- Bottom side member of an underwater vehicle's welded aluminium frame, at the front. Two a year.
- Joins two upright round posts, 60 mm across, with axes 700 mm apart. Datum: the front post's axis.
- At the front post, a 55 mm round tube comes in from the inboard side at a right angle, at the same height.
- At 580 mm another 55 mm cross tube butts against the inboard side.
- A 10 mm flat strut from the front post is welded to the top, 160 to 216 mm aft.
- A 50 mm wide skid lies along the underside. Its bolts pass upright through 18 mm sleeves at 100 and 490 mm.
- Set down hard on deck, the rail takes about 9 kN, spread along it by the skid.
- Works in sea water at 25 MPa, then dries on deck.

Posts, cross tubes and strut are welded to this rail, so I use 6061-T6 tube, 55 mm across like the cross tubes, with a 5 mm wall. With 9 kN spread over 700 mm between fixed ends, the moment is 9,000 x 700 / 12 = 525 N m, or 58 MPa.

Both ends are coped to the 60 mm posts. The front end is also mitred at 45° on its inboard side, so that the cross tube and this one share the corner.

Sealed by its welds, the tube would carry 25.2 x 27.5 / 5 = 139 MPa, more than a weld zone in this alloy should bear. Two 6 mm holes through both walls, at 70 and 630 mm, let it flood and drain. They lean 25° from upright, because the skid would cover a hole straight below. At 45° they would leave 4.6 mm of sea water in the level tube, about 50 ml, which dries to salt on the welds. At 25° only 1 mm stays by the holes, and 1.9 mm between the sleeves, which dam the floor of the tube; the skid lies at least 1.4 mm clear of their lower mouths.

The sleeves get 18.2 mm holes through both walls; welded in, they keep the bolts from squeezing the tube.

The model, in CadQuery:

```python
"""Fore rail. It runs aft along z from the front post's axis, with x inboard; y is up on the port rail and down on the starboard one.
POST_Y and SKID_SCREW_Y are places along the vehicle, counted aft."""

import cadquery as cq

SIDES = (1, -1)  # toward the aft end, toward the front end
POST_Y = (-500, 200, 1180)
BOX = 60
WALL = 5
POST_D = 60
RAIL_D = 55
COPE_TIP = 12
FLOOD_D, FLOOD_END = 6, 40  # every tube floods and drains, or the sea would crush it
FLOOD_LEAN = 25  # from upright: steep enough to drain the level tube, and clear of the skid
SLEEVE_HOLE = 18.2
SKID_SCREW_Y = ((-400, -10), (420, 760, 1080))


def upright_cylinders(d, length, places):
    """Cylinders along y, centred on the rail's axis at each of the places along z."""
    return (
        cq.Workplane("XZ")
        .pushPoints([(0, z) for z in places])
        .circle(d / 2)
        .extrude(length / 2, both=True)
    )


span = POST_Y[1] - POST_Y[0]
sleeves = [y - POST_Y[0] for y in SKID_SCREW_Y[0]]

rail = (
    cq.Workplane("XY", origin=(0, 0, COPE_TIP))
    .circle(RAIL_D / 2)
    .circle(RAIL_D / 2 - WALL)
    .extrude(span - 2 * COPE_TIP)
)

# copes around the posts
rail = rail.cut(upright_cylinders(POST_D, BOX, (0, span)))

# mitre at the front corner
mitre = (
    cq.Workplane("XZ")
    .polyline([(0, 0), (BOX, 0), (BOX, BOX)])
    .close()
    .extrude(BOX, both=True)
)
rail = rail.cut(mitre)

# flood holes, through both walls
flood_places = [span / 2 + s * (span / 2 - POST_D / 2 - FLOOD_END) for s in SIDES]
flood_holes = upright_cylinders(FLOOD_D, BOX + 2, flood_places)
rail = rail.cut(flood_holes.rotate((0, 0, 0), (0, 0, 1), -FLOOD_LEAN))

# holes for the skid screws' sleeves
rail = rail.cut(upright_cylinders(SLEEVE_HOLE, BOX, sleeves))

result = rail
```
